- The moving plate of a delta robot: three pairs of rods hold it level, and a turning tool spindle hangs in its middle. It is thrown about at 12 g, so mass counts. 150 a year.
- Datum: the vertical axis, and the plane of three level cross shafts, z = 0.
- Cross shafts: 14 mm, tangential, 50 mm from the axis, every 120°. Each runs in two 12 x 24 x 6 mm bearings with outer faces 60 mm apart. One is pressed in; the other slides in onto a 1.3 mm shim. Seals 14 x 20 x 3 mm keep dust out.
- Spindle: bearing pair 37 mm outside, 14 mm high, top at z = -3.5. Its 40 mm flange turns below z = -19.5.
- A retaining ring, 55 x 3 mm, presses on the pair's top; three M3 screws on a 47 mm circle hold it.
- Loads: 2.3 kN across a cross bearing; 2.4 kN down through the spindle.

Mass and bearing loads decide the material: 7075, milled from one block, so that all four axes are cut in one piece.

Three legs, 60 mm wide, run out from a plate 15 mm thick. Each ends in a 30 mm boss round the cross bearings, which leaves 3 mm of wall. A 22 mm gap splits the boss into two lugs and saves about 65 g in all; the seals close the lugs toward that gap.

The pressed bearing's seat is 23.98 mm and 6 mm deep. The sliding one is 24.03 mm and 7.3 mm deep, which makes room for the shim. Both end on shoulders round a 20 mm bore.

The spindle's seat goes down to z = -17.5, onto a 1.5 mm lip. The 2.4 kN shears that lip at about 14 MPa. The nose round it ends 0.5 mm above the turning flange. On top, a 56 mm well takes the retaining ring; its floor lies 0.6 mm under the bearings' top, so the ring always presses on them.

The model, in CadQuery:

```python
"""Platform."""

from math import cos, radians, sin, sqrt, tan
import cadquery as cq

ARM_ANGLES = (0, 240, 120)
PLATFORM_R = 50
LEAD_IN = 0.5
ARM_TUBE_D = 60
BOSS_R = 15  # round each cross shaft
CROSS_BEARING, CROSS_SHIM = (12, 24, 6), (23.9, 17.1, 1.3)  # 71901; the shim's outside, bore and thickness, which is chosen from 1.15 to 1.45
CROSS_BORE_D = 20
CROSS_SEATS = {-1: (CROSS_BEARING[1] - 0.02, CROSS_BEARING[2]), 1: (CROSS_BEARING[1] + 0.03, CROSS_BEARING[2] + CROSS_SHIM[2])}  # diameter and depth on each side
CROSS_OUTER_Y = ARM_TUBE_D / 2  # the bearings' outer faces
PLATFORM_TOP, PLATFORM_BOTTOM = 5, -10
LUG_GAP, LUG_GAP_X, LUG_GAP_R, LUG_BLEND_R, LUG_HEEL_X, PLATFORM_WEB_R = 22, 38, 7, 9, 34, 12
WELL_D = 56
BEARINGS_TOP, SPINDLE_BEARING = -3.5, (25, 37, 7)  # 71805
RETAINER_NIP = 0.6  # the retainer bears on the outer rings, not on the floor, even if the pair is 0.5 under its width
WELL_Z = BEARINGS_TOP - RETAINER_NIP
SPINDLE_SEAT_Z = BEARINGS_TOP - 2 * SPINDLE_BEARING[2]
NOSE_D = 43
NOSE_LIP_D = 34
NOSE_LIP_T = 1.5
RETAINER_PCD = 47
RETAINER_ANGLE = 60


def polar(r, angle):
    return r * cos(radians(angle)), r * sin(radians(angle))


def circle_of(pcd, count, start=0):
    return [polar(pcd / 2, start + k * 360 / count) for k in range(count)]


def turned_by(point, angle):
    x, y = polar(1, angle)
    return point[0] * x - point[1] * y, point[0] * y + point[1] * x


def rounded_outline(corners):
    """A prism from (x, y, radius) corners, tall enough for the whole part."""
    outline = cq.Workplane("XY", origin=(0, 0, -2 * BOSS_R)).polyline([c[:2] for c in corners]).close().extrude(4 * BOSS_R)
    for x, y, r in corners:
        if r:
            outline = outline.edges(cq.selectors.NearestToPointSelector((x, y, 0))).fillet(r)
    return outline


def cut_cross_seat(body, side, angle):
    """The seat of that side's cross bearing with its shoulder, and the bore on to the middle."""
    d, depth = CROSS_SEATS[side]
    origin = (*turned_by((PLATFORM_R, side * LEG_HALF), angle), 0)
    face = cq.Workplane(cq.Plane(origin, (0, 0, 1), (*polar(side, angle + 90), 0)))
    body = body.copyWorkplane(face).cskHole(d, d + 2 * LEAD_IN, 90, depth)
    return body.copyWorkplane(face).hole(CROSS_BORE_D, CROSS_OUTER_Y)


LEG_HALF = ARM_TUBE_D / 2
PLATFORM_CORNERS = [(LEG_HALF / tan(radians(60)), LEG_HALF, PLATFORM_WEB_R), (PLATFORM_R + BOSS_R + 1, LEG_HALF, 0), (PLATFORM_R + BOSS_R + 1, LUG_GAP / 2, 0), (LUG_GAP_X, LUG_GAP / 2, LUG_GAP_R)]
PLATFORM_OUTLINE = [(*turned_by(c, a), c[2]) for a in ARM_ANGLES for c in PLATFORM_CORNERS + [(x, -y, r) for x, y, r in PLATFORM_CORNERS[:0:-1]]]
RETAINER_SCREWS = circle_of(RETAINER_PCD, 3, RETAINER_ANGLE)
LUG_BLEND_X = PLATFORM_R - sqrt((BOSS_R + LUG_BLEND_R) ** 2 - (PLATFORM_TOP + LUG_BLEND_R) ** 2)
LUG_TOUCH = tuple(c + (v - c) * BOSS_R / (BOSS_R + LUG_BLEND_R) for c, v in ((PLATFORM_R, LUG_BLEND_X), (0, PLATFORM_TOP + LUG_BLEND_R)))  # where the blend meets the lug

# one leg from the side
leg = (
    cq.Workplane("XZ")
    .moveTo(PLATFORM_R, -BOSS_R)
    .lineTo(LUG_HEEL_X, -BOSS_R)
    .lineTo(LUG_HEEL_X, PLATFORM_BOTTOM)
    .lineTo(0, PLATFORM_BOTTOM)
    .lineTo(0, PLATFORM_TOP)
    .lineTo(LUG_BLEND_X, PLATFORM_TOP)
    .tangentArcPoint(LUG_TOUCH, relative=False)
    .threePointArc((PLATFORM_R + BOSS_R, 0), (PLATFORM_R, -BOSS_R))
    .close()
    .extrude(LEG_HALF + 1, both=True)
)

# webs between the legs
platform = (
    cq.Workplane("XY", origin=(0, 0, PLATFORM_BOTTOM))
    .polygon(3, 4 * (LUG_BLEND_X - 1))
    .extrude(PLATFORM_TOP - PLATFORM_BOTTOM)
    .rotate((0, 0, 0), (0, 0, 1), 60)
)
for a in ARM_ANGLES:
    platform = platform.union(leg.rotate((0, 0, 0), (0, 0, 1), a))
platform = platform.intersect(rounded_outline(PLATFORM_OUTLINE))

nose = (
    cq.Workplane("XY", origin=(0, 0, SPINDLE_SEAT_Z - NOSE_LIP_T))
    .circle(NOSE_D / 2)
    .extrude(PLATFORM_BOTTOM - SPINDLE_SEAT_Z + NOSE_LIP_T)
)
platform = platform.union(nose)

well_floor = cq.Workplane("XY", origin=(0, 0, WELL_Z))
platform = (
    platform.copyWorkplane(cq.Workplane("XY", origin=(0, 0, PLATFORM_TOP)))
    .hole(WELL_D, PLATFORM_TOP - WELL_Z)
    .copyWorkplane(well_floor)
    .cskHole(SPINDLE_BEARING[1], SPINDLE_BEARING[1] + 2 * LEAD_IN, 90, WELL_Z - SPINDLE_SEAT_Z)
    .copyWorkplane(well_floor)
    .hole(NOSE_LIP_D, 2 * BOSS_R)
    .copyWorkplane(well_floor)
    .pushPoints(RETAINER_SCREWS)
    .hole(3, WELL_Z - PLATFORM_BOTTOM)
)

for side in CROSS_SEATS:
    for a in ARM_ANGLES:
        platform = cut_cross_seat(platform, side, a)

result = platform
```
